A refrigerated counter has two drawer openings, one above the other. This part closes the cabinet's face between them. Heights are from the top edge of the lower opening; widths from the cabinet's middle.

- The upper opening starts at 71 mm. Plastic frames line both openings and need the face to stop 8 mm short of each.
- Magnet strips in the drawer gaskets land at 8.5 to 18.5 mm and at 52.5 to 62.5 mm, and must be held over their full width.
- The gaskets themselves cover 4.5 to 22.5 mm and 48.5 to 66.5 mm.
- At each end it is welded flush to a side flange of 0.8 mm ferritic stainless steel, whose edge stands at 550 mm.
- Foam is poured behind it. One 8 mm foaming hole is needed, closed later by a dome plug with a 12 mm head, clear of the gaskets.
- Kitchen damp and daily wiping.
- 2,000 a year.

The magnets decide the material: 304 would not hold them, so this is 430 stainless steel. It resists kitchen damp and welds to flanges of the same kind. At 0.8 mm it lies flush with them.

The height follows from the frames. From 8 to 63 mm it is 55 mm high, which backs both magnet strips fully with 0.5 mm to spare at each edge. The length is 1,100 mm, from flange to flange.

I leave it flat. The foam behind supports it once cured, and a fold at either edge would get in the way of the plastic frames. One laser cut therefore finishes it, with no bending.

The 8 mm hole sits in the middle of the length, 31 mm up. The plug's head then covers 25 to 37 mm and stays 2.5 mm clear of the lower gasket and 11.5 mm clear of the upper one.

The model, in FreeCAD:

```python
"""Middle rail. Z is measured from the floor; the top edge of the lower opening is at z = 511."""

import FreeCAD as App
import Part
from FreeCAD import Vector

T_SKIN = 0.8
FACE = -285
SEAM = 550                                      # where the face rails meet the side panels
PITCH, FRONT_Z = 276, 280                       # drawer pitch, bottom of the lower front
LEVELS = (FRONT_Z + 26, FRONT_Z + 26 + PITCH)
CAVITY = 205
BREAK_FACE = 8
RISE = FRONT_Z - LEVELS[0]
RAIL_PLUGS = [Vector(0, FACE, z + RISE - 14) for z in LEVELS]

bottom = LEVELS[0] + CAVITY + BREAK_FACE
top = LEVELS[1] - BREAK_FACE

rail = Part.makeBox(2 * SEAM, T_SKIN, top - bottom, Vector(-SEAM, FACE, bottom))
hole = Part.makeCylinder(8 / 2, T_SKIN, RAIL_PLUGS[1], Vector(0, 1, 0))

result = rail.cut(hole)
Part.show(result)
```
